A pair of toothed discs drives a chain of rigid links, 80 mm from hinge to hinge, by 30 degrees a step. Design the disc; 120 are needed a year.

Datum: wheel axis.

- A seated link offers two rollers, 16 mm in diameter, 46 mm apart, both on a line 137.28 mm from the axis. They must sit without backlash either way and leave freely outward.
- Roller rings and the room beside them: 22.6 to 35 mm from the middle plane. The disc starts at 24, against a drum of 84 mm diameter.
- A track end comes as close as radius 144.8.
- Centring pilot: 39.97 mm. Six M8 screws on a 60 mm circle, first at 90 degrees; an 8 mm dowel on radius 30 at 0 degrees.
- A spacer and cap bear on the outer face within radius 44.
- Peak torque 75 N m a disc, reversing. Low inertia helps.

Thirty degrees a step means twelve pockets. Each has a flat floor and two corners of 8 mm radius, the rollers' own. A link under tension beds into both corners at once, one for each direction, so there is no backlash. The flanks lean outward by 25 degrees and let the rollers out.

Pockets wear, so the disc is 450 HB plate, hard from the start. It is laser cut with stock left on. Bore, dowel hole and pockets are then hard milled in one set-up, which keeps them true to each other without any later hardening. The faces are ground from 10 mm plate to 9.6.

The tips end at radius 143, short of the track's end. Six 56 mm windows on a 166 mm circle remove about 1.1 kg. They leave 27 mm between neighbours and, as they lie under the teeth, 21 mm to the pocket floors.

CAD program (CadQuery, mm):

```python
"""Sprocket. The wheel axis is z; the inner face, which lies against the drum 24 from the middle plane, is on z = 0."""

from math import cos, hypot, radians, sin, sqrt, tan
import cadquery as cq

PITCH = 80
POCKETS = 12
STEP = 360 / POCKETS
PITCH_R = PITCH / 2 / sin(radians(STEP / 2))
APOTHEM = PITCH / 2 / tan(radians(STEP / 2))
ROLLER_D = 16
ROLLER_X, ROLLER_DROP = 23, 12  # side rollers, from the middle of the hinge line
DISC_T = 9.6
EDGE = 0.5  # lead-in of the bore, on the drum's side
HUB_PCD = 60
HUB_SCREWS = 6
HUB_SCREW = 8
PILOT_BORE = 40
HUB_DOWEL_D = 8
TIP_R, FLANK_ANGLE = 143, 25
WINDOW_D, WINDOW_PCD = 56, 166
CLEARANCE = {4: 4.5, 5: 5.5, 6: 6.6, 8: 9}


def pocket_corners():
    """Half a sprocket pocket that opens toward +y: end of the floor, end of the roller seat, end of the flank."""
    lean, r = radians(FLANK_ANGLE), ROLLER_D / 2
    floor = (ROLLER_X, APOTHEM - ROLLER_DROP - r)
    seat = (ROLLER_X + r * cos(lean), APOTHEM - ROLLER_DROP - r * sin(lean))
    along = seat[0] * sin(lean) + seat[1] * cos(lean)
    flank = sqrt(along ** 2 + TIP_R ** 2 - hypot(*seat) ** 2) - along
    return floor, seat, (seat[0] + flank * sin(lean), seat[1] + flank * cos(lean))


floor, seat, tip = pocket_corners()
mouth = (2 * tip[0] - seat[0], 2 * tip[1] - seat[1])
pocket = (
    cq.Workplane("XY")
    .moveTo(-floor[0], floor[1])
    .lineTo(*floor)
    .tangentArcPoint(seat, relative=False)
    .lineTo(*mouth)
    .lineTo(0, PITCH_R)
    .lineTo(-mouth[0], mouth[1])
    .lineTo(-seat[0], seat[1])
    .tangentArcPoint((-floor[0], floor[1]), relative=False)
    .close()
    .extrude(DISC_T)
)

sprocket = cq.Workplane("XY").circle(TIP_R).extrude(DISC_T)
for i in range(POCKETS):
    sprocket = sprocket.cut(pocket.rotate((0, 0, 0), (0, 0, 1), (i + 0.5) * STEP))

sprocket = (
    sprocket
    .faces("<Z").workplane(origin=(0, 0, 0))
    .cskHole(PILOT_BORE, PILOT_BORE + 2 * EDGE, 90)
    .faces(">Z").workplane(origin=(0, 0, 0))
    .polarArray(WINDOW_PCD / 2, 0, 360, HUB_SCREWS)
    .hole(WINDOW_D)
    .polarArray(HUB_PCD / 2, 90, 360, HUB_SCREWS)
    .hole(CLEARANCE[HUB_SCREW])
    .pushPoints([(HUB_PCD / 2, 0)])
    .hole(HUB_DOWEL_D)
)

result = sprocket
```
